A 20 g camera in a quadcopter's nose hangs between two of these, one each side, standing between the lower and upper decks.

Measure from the camera's pivot, x forward, y toward the upper deck, in mm:
- Decks 35 apart, set by standoffs and screwed together after this part is in. The pivot is midway.
- Lower deck, 3 thick: round-ended slots 7.7 x 2.7 at x -19 and 2.
- Upper deck, 2 thick: flat-ended slots 6.1 x 2.7 at x -19 and -6.
- Camera: M2 pivot screw, and a second M2 screw 8 away. With the camera level, this screw lies straight toward the lower deck; it swings 40 degrees forward.
- A standoff at x -7 leaves 5.2 outboard of the camera's side.
- No rattle in flight; stays put in a crash.
- Nothing may stand proud of either deck.

Yearly need: 20,000.

The slots already locate the part, so it needs no screws to the decks. I rout it from 2.5 mm carbon-epoxy sheet, with two 6 mm tabs on each edge. They stand 3 mm high below and 2 mm above, to end flush with the decks.

To stop rattle, the shoulders are 35.1 mm apart for a 35 mm gap. Tightening the upper deck springs it over them and pinches the plate. The grip depends on that 0.1 mm, so standoff length matters and the force has to be tested. A 2.4 mm relief beside each tab lets the shoulder seat, where a cutter would otherwise leave a rounded corner.

The pivot is a 2.2 mm hole at mid-height. A 2.4 mm curved slot at 8 mm radius gives the second screw its 40 degrees, and runs forward, away from the standoff. The rear carries no load from the camera directly, so a window lightens it. Edges are chamfered 0.3 mm, which also leads the tabs in.

The model, in build123d:

```python
"""Camera plate. x runs forward from the pivot, y from the lower shoulders toward the upper deck: the pivot is at y 17.55. MIDDLE means the lower deck."""

from build123d import *

TOP_T = 2
STANDOFF_L = 35  # clear height between the decks
MIDDLE_T = 3
EDGE = 0.3  # chamfer on the plates' edges: it spares the wiring and leads screws and tabs in
M2_CLEAR = 2.2  # for the camera's pivot screw
CAMERA_Y = 100  # the pivot's station
CAMERA_T = 2.5
TAB_L = 6
PINCH = 0.1  # the top screws spring the decks over the shoulders by this much, with about 100 N a plate
CAMERA_H = STANDOFF_L + PINCH  # between the shoulders
MIDDLE_TABS = (81, 102)
TOP_TABS = (81, 94)
TAB_R = 0.5
RELIEF_D = 2.4  # lets the shoulder beside each tab seat
PIVOT_H = CAMERA_H / 2
CAMERA_OUTLINE = [(-28, 0, 1), (8.5, 0, 0.5), (9.5, 24, 14), (2, CAMERA_H, 1), (-28, CAMERA_H, 1), (-24, PIVOT_H, 25)]
CAMERA_WINDOW = [(-21, 6, 2), (-6, 6, 2), (-9, PIVOT_H, 12), (-2, 29, 2), (-21, 29, 2), (-19, PIVOT_H, 25)]
TILT_R, TILT_RANGE, TILT_SLOT_W = 8, 40, 2.4  # slot for the camera's lower screw, clear of the standoff


def outline(corners):
    """A face bounded by straight lines and the arcs that round its corners."""
    with BuildSketch() as sketch:
        with BuildLine():
            FilletPolyline([(x, y) for x, y, _ in corners], radius=[r for _, _, r in corners], close=True)
        make_face()
    face = sketch.face()
    return face if face.normal_at().Z > 0 else -face


def face_edges(part):
    """The edges of a plate's two flat sides."""
    levels = part.edges().group_by(Axis.Z)
    return levels[0] + levels[-1]


blank, window = outline(CAMERA_OUTLINE), outline(CAMERA_WINDOW)
with BuildPart() as plate:
    with BuildSketch():
        add(blank)
        for stations, shoulder, height in ((MIDDLE_TABS, 0, MIDDLE_T), (TOP_TABS, CAMERA_H, TOP_T)):
            with Locations([(y - CAMERA_Y, shoulder) for y in stations]):
                RectangleRounded(TAB_L, 2 * height, TAB_R)
                with GridLocations(TAB_L + RELIEF_D, 0, 2, 1):
                    Circle(RELIEF_D / 2, mode=Mode.SUBTRACT)
        add(window, mode=Mode.SUBTRACT)
        with BuildLine(mode=Mode.PRIVATE):
            swing = CenterArc((0, PIVOT_H), TILT_R, -90, TILT_RANGE)
        SlotArc(swing, TILT_SLOT_W, mode=Mode.SUBTRACT)
    extrude(amount=CAMERA_T)
    with Locations((0, PIVOT_H)):
        Hole(M2_CLEAR / 2)
    chamfer(face_edges(plate), EDGE)

result = plate.part
```
